A field robot's rear axle rocks about a long shaft above its deck. Near the tail, the shaft needs a support.

- Datum: deck top, shaft axis 45 mm above it, and a vertical front plane across the shaft.
- Shaft: 25 mm, free to slide lengthwise.
- Bearing: spherical plain, 25 x 42. Its outer ring is 16 mm wide, its inner ring 20 mm, and its middle lies 32 mm behind the front plane. The ball is 31.7 mm across where it leaves the outer ring.
- A rotating sensor part runs 1 mm ahead of the front plane, and a lever 43.5 mm behind it.
- The sensor needs a 4 mm pin, 28 mm under the axis, standing 8 mm forward.
- Deck holes, through 8 mm, 21 mm either side of the axis: M6 x 20 screws at 9 and 31 mm behind the plane, 6 x 20 mm dowels at 20 mm.
- Load: 2.1 kN upward at the end of the rock, 0.3 kN sideways.
- Sheltered, some dust. One a year.

At one piece a year this is a block of 6061-T6, milled and bored in one setting so that seat and foot agree. Welding it up would need the same machining afterwards.

The bearing is pressed in from behind, into a seat 16 mm deep, flush with the rear face at 40 mm. A 33 mm bore continues forward. It leaves a 4.5 mm shoulder ahead of the outer ring and clears the 31.7 mm ball. No circlip is needed: the shaft slides, so its only thrust is friction, about 0.15 × 2.1 = 0.3 kN at the end of the rock. The press fit resists that, and the lever, 1.5 mm behind the inner ring, keeps the bearing from walking out.

The head is round with a 28 mm radius, which leaves 7 mm over the seat. Beside it the walls are about 6.7 mm. Under 2.1 kN upward they see 2,100 / (2 × 6.7 × 16) = 10 MPa, so stiffness and room for threads set the size.

The foot is 60 x 40 mm and takes four M6 threads, 14 mm deep, and two reamed dowel holes. A 4 mm hole in the front face holds the sensor's pin.

The model, in CadQuery:

```python
"""Pedestal. The shaft runs along z, which points rearward, and y is up; the origin is on the shaft's axis, in the front face.
So DOWN points forward here, and FRONT points down to the deck."""

import math

import cadquery as cq

PITCH = {2: 0.4, 2.5: 0.45, 3: 0.5, 4: 0.7, 5: 0.8, 6: 1.0, 8: 1.25}
LEAD_IN = 0.5
SEAT_GRIP = 0.02
DOWN = (0, 0, -1)
FRONT = (0, -1, 0)
SIDES = (-1, 1)  # left of the shaft, then right, facing forward
PIVOT_Z = 405
DECK_Z = 360
DECK_T = 8
REAR_JOINT = (25, 42, 20, 16, 35.5)
JOINT_SEAT_L = 16
PEDESTAL_BORE = 33
PEDESTAL_Y, PEDESTAL_L, PEDESTAL_W, PEDESTAL_R = 480, 40, 60, 28
PEDESTAL_SCREWS = [(s * 21, PEDESTAL_Y + y) for s in SIDES for y in (9, 31)]
PEDESTAL_DOWEL, PEDESTAL_DOWELS = (6, 20), [(s * 21, PEDESTAL_Y + PEDESTAL_L / 2) for s in SIDES]
ROLL_PIN, ROLL_PIN_R = (4, 16), 28  # the sensor's pin: diameter and length, and its distance under the axis


def at(x, y, z, way):
    """A place whose z axis points the given way: the seat of a screw, or the mouth of a hole."""
    return cq.Location(cq.Plane(origin=(x, y, z), normal=way))


def holes(places, *profile):
    """Holes of one (diameter, depth) profile, down from each place."""
    outline = [(0, 0)] + [(d / 2, -depth) for d, depth in profile]
    tool = cq.Workplane("XZ").polyline(outline).close().revolve(360, (0, 0, 0), (0, 1, 0)).val()
    return cq.Workplane("XY").pushPoints(places).eachpoint(lambda place: tool.moved(place), True)


def tapped(places, size, depth):
    """A blind thread, with three pitches of core hole and the drill's point beyond it."""
    core, end = size - PITCH[size], depth + 3 * PITCH[size]
    return holes(places, (size, 0), (size, depth), (core, depth), (core, end), (0, end + 0.3 * core))


def reamed(places, d, depth):
    """A blind hole for a dowel, with the drill's point beyond it."""
    return holes(places, (d, 0), (d, depth), (0, depth + 0.3 * d))


foot, seat = DECK_Z - PIVOT_Z, REAR_JOINT[1] - SEAT_GRIP
head_x, head_y = PEDESTAL_R * math.cos(math.radians(20)), PEDESTAL_R * math.sin(math.radians(20))

result = (
    cq.Workplane("XY")
    .moveTo(head_x, head_y)
    .threePointArc((0, PEDESTAL_R), (-head_x, head_y))
    .lineTo(-PEDESTAL_W / 2, -15)
    .lineTo(-PEDESTAL_W / 2, foot)
    .lineTo(PEDESTAL_W / 2, foot)
    .lineTo(PEDESTAL_W / 2, -15)
    .close()
    .extrude(PEDESTAL_L)
    .faces(">Z")
    .workplane(origin=(0, 0, PEDESTAL_L))
    .cboreHole(PEDESTAL_BORE, seat, JOINT_SEAT_L)
    .faces(">Z")
    .edges(cq.selectors.RadiusNthSelector(0))
    .chamfer(LEAD_IN)
    .cut(tapped([at(x, foot, y - PEDESTAL_Y, FRONT) for x, y in PEDESTAL_SCREWS], 6, 14))
    .cut(reamed([at(x, foot, y - PEDESTAL_Y, FRONT) for x, y in PEDESTAL_DOWELS], PEDESTAL_DOWEL[0], PEDESTAL_DOWEL[1] - DECK_T + 2))
    .cut(reamed([at(0, -ROLL_PIN_R, 0, DOWN)], ROLL_PIN[0], ROLL_PIN[1] / 2 + 1))
)
```
